We want a coloured edge round the handle opening in the nose of a pool robot, to hide the cut edge of the shell. Heights are from the floor, widths from the centre plane.

The opening runs from ±98 at height 136.5, with 22 mm corner radii, out to ±120 at 170.5, under a slightly arched top. The shell is 2.5 thick there. Its face leans back: on the centre line it lies 12.5 further back at height 160 than at 134, and it bows a little in plan.

Fingers enter here and hook up behind the top edge, which must stay free. The lift is taken by the shell, not by this part. Behind it a pocket lining, fitted later from inside, comes to 5.9 behind the shell's outer face, measured square to it. Expect sun, pool water and knocks from rings and nails. 40,000 a year.

Fingers need the top edge, so the trim is a U: it follows the two sides and the bottom and leaves the top open. It is moulded in coloured ASA, which keeps its colour in the sun and needs no paint.

The visible band is 3.4 to 4.2 mm wide and stands 1.5 proud of the shell, so it covers the cut edge and takes the knocks. It tapers by 1 degree toward the front, which lets it enter the opening from behind and draw from the mould. All its front edges are rounded to 0.5 mm: because the face leans back, the lower one along the bottom is an acute edge of about 53 degrees, which would scrape wet fingers if it were left sharp.

A flange 3 mm thick reaches about 2.6 mm behind the shell's wall, so the trim can't come out forward. Its back ends 5.7 behind the outer face. The pocket lining at 5.9 then traps it against the shell with 0.4 of play, and it needs no screws, clips or glue. The mould parts along this hidden back, where a witness line doesn't matter.

The part in FreeCAD (millimetres):

```python
"""Handle trim."""

import FreeCAD as App
import Part
from FreeCAD import Vector
from math import atan2, cos, hypot, radians, tan

WALL = 2.5
X = Vector(1, 0, 0)
BODY = [
    (56, -209, 5, 162.5, 14, 10, 162.5, 183),
    (80, -208.6, 6, 162.2, 25, 20, 162.2, 182.7),
    (100, -208.2, 7.5, 162, 45, 39, 162, 182.4),
    (118, -207, 9.5, 161.8, 64, 54, 161.5, 182),
    (126, -201, 9, 161.6, 69, 57, 160, 181),
    (134, -192, 6, 161.3, 73, 59, 157, 179),
    (143, -186, 5, 160.3, 75, 60, 151.5, 174),
    (160, -179.5, 5, 157, 76, 61, 148.5, 170),
    (186, -172, 5, 150, 73, 60, 146, 166),
    (212, -164.5, 5, 142, 68, 57, 139.5, 161),
    (240, -156.5, 5, 133, 64, 55, 132, 156),
]
TAIL_BOW, TAIL_CORNER = 2, 40
HANDLE_TOP, HANDLE_FOOT, HANDLE_CROWN, HANDLE_R, TRIM_W = (120, 170.5), (98, 136.5), 177.5, 22, 4.2


def outline(x, corners, inset=0.0):
    """A closed wire at x through corners (y, z) or (y, z, radius), moved inward by inset."""
    points = [Vector(x, c[0], c[1]) for c in corners]
    sense = 1 if sum(a.cross(b).x for a, b in zip(points, points[1:] + points[:1])) > 0 else -1
    turns = []
    for k, (p, corner) in enumerate(zip(points, corners)):
        a, b = (p - points[k - 1]).normalize(), (points[(k + 1) % len(points)] - p).normalize()
        p = p + X.cross(a + b) * (sense * inset / (1 + a.dot(b)))
        bend = atan2(a.cross(b).x, a.dot(b))
        if len(corner) > 2:
            r = max(corner[2] - inset * (1 if bend * sense > 0 else -1), 0.3)
            run = r * tan(abs(bend) / 2)
            turns.append((p - a * run, p + (b - a).normalize() * (r / cos(bend / 2) - r), p + b * run))
        else:
            turns.append((p,))
    edges = []
    for turn, following in zip(turns, turns[1:] + turns[:1]):
        if len(turn) > 1:
            edges.append(Part.Arc(*turn).toShape())
        edges.append(Part.LineSegment(turn[-1], following[0]).toShape())
    return Part.Wire(edges)


def prism(x, corners, length, draft, inset=0.0):
    """An outline drawn out from x along the x axis (against it, if length is negative), narrowing by the draft."""
    end_inset = inset + abs(length) * tan(radians(draft))
    return Part.makeLoft([outline(x, corners, inset), outline(x + length, corners, end_inset)], True, True)


def across(corners, half=230):
    """A side outline (x, z) drawn out over the width."""
    points = [Vector(x, -half, z) for x, z in corners]
    return Part.Face(Part.makePolygon(points + points[:1])).extrude(Vector(0, 2 * half, 0))


def between(rows, value):
    """The row at value, on curves that pass through the rows and never overshoot them."""
    rates = [[(v - u) / (b[0] - a[0]) for u, v in zip(a, b)] for a, b in zip(rows, rows[1:])]
    slopes = [rates[0], *([2 * p * q / (p + q) if p * q > 0 else 0 for p, q in zip(a, b)] for a, b in zip(rates, rates[1:])), rates[-1]]
    k = min(max(sum(row[0] <= value for row in rows) - 1, 0), len(rows) - 2)
    h = rows[k + 1][0] - rows[k][0]
    t = (value - rows[k][0]) / h
    return [(1 + 2 * t) * (1 - t) ** 2 * a + t * (1 - t) ** 2 * h * p + t * t * (3 - 2 * t) * b + t * t * (t - 1) * h * q for a, b, p, q in zip(rows[k], rows[k + 1], slopes[k], slopes[k + 1])]


def steepness(rows, value):
    """For each column, how much thicker than a wall its cut is at that row."""
    return [hypot(1, (b - a) / 4) for a, b in zip(between(rows, value - 2), between(rows, value + 2))]


def body_ring(z, inset=0.0):
    """The eight curves round the body at a level, as lists of their control points."""
    _, nose, bow, front, long, wide, rear, tail = between(BODY, z)
    k = steepness(BODY, z)
    nose, front, rear, tail = nose + inset * k[1], front - inset * k[3], rear - inset * k[6], tail - inset * k[7]
    long, wide, corner = long - inset / 2, wide - inset / 2, TAIL_CORNER - inset
    b, c = Vector(nose + bow, front - wide, z), Vector(nose + bow + long, front, z)
    d, e = Vector(tail - TAIL_BOW - corner, rear, z), Vector(tail - TAIL_BOW, rear - corner, z)
    beak, waist, stern = Vector(nose - bow, 0, z), Vector((c.x + d.x) / 2, front, z), Vector(tail + TAIL_BOW, 0, z)
    on = lambda p, q, run: p + (p - q).normalize() * run
    side = [[b, on(b, beak, 0.62 * wide), on(c, waist, 0.62 * long), c], [c, waist, d], [d, on(d, waist, 0.55 * corner), on(e, stern, 0.55 * corner), e]]
    flip = lambda p: Vector(p.x, -p.y, p.z)
    return [[flip(b), beak, b], *side, [e, stern, flip(e)], *([flip(p) for p in curve[::-1]] for curve in side[::-1])]


def bezier(points):
    curve = Part.BezierCurve()
    curve.setPoles(points)
    return curve.toShape()


def skin(inset=0.0):
    levels = [BODY[0][0] + (BODY[-1][0] - BODY[0][0]) * k / 23 for k in range(24)]
    rings = [Part.Wire([bezier(curve) for curve in body_ring(z, inset)]) for z in levels]
    return Part.makeLoft(rings, True, False, False, 8)


def handle_outline(top=None):
    """The handle opening seen from the front; with top, its sides run on upward."""
    (y1, z1), (y0, z0) = HANDLE_TOP, HANDLE_FOOT
    lower = [(-y0, z0, HANDLE_R), (y0, z0, HANDLE_R)]
    return [(-y1, top), (-y1, z1), *lower, (y1, z1), (y1, top)] if top else [(-y1, z1, 1.5), *lower, (y1, z1, 1.5), (0, HANDLE_CROWN, 1500)]


start = -145
band = prism(start, handle_outline(), -55, 1, -0.15).common(skin(-1.5))

# flange behind the shell
flange = prism(start, handle_outline(HANDLE_TOP[1] + 2.2), -55, 1, -3.2).common(skin(WALL + 0.2))
flange = flange.cut(across([(-210, HANDLE_TOP[1]), (-140, HANDLE_TOP[1] + 2.4), (-140, 200), (-210, 200)]))

trim = band.fuse(flange).cut(skin(5.7))
trim = trim.cut(prism(start, handle_outline(200), -55, -1, TRIM_W + 0.65))

# Round the front edges for the fingers: where the band's sides end, proud of the shell
body = skin()
proud = lambda edge: not body.isInside(edge.discretize(3)[1], 1e-6, True)
front_edges = [edge for face in trim.Faces if not all(map(proud, face.Edges)) for edge in face.Edges if proud(edge)]
trim = trim.makeFillet(0.5, front_edges)

result = trim
Part.show(result)
```
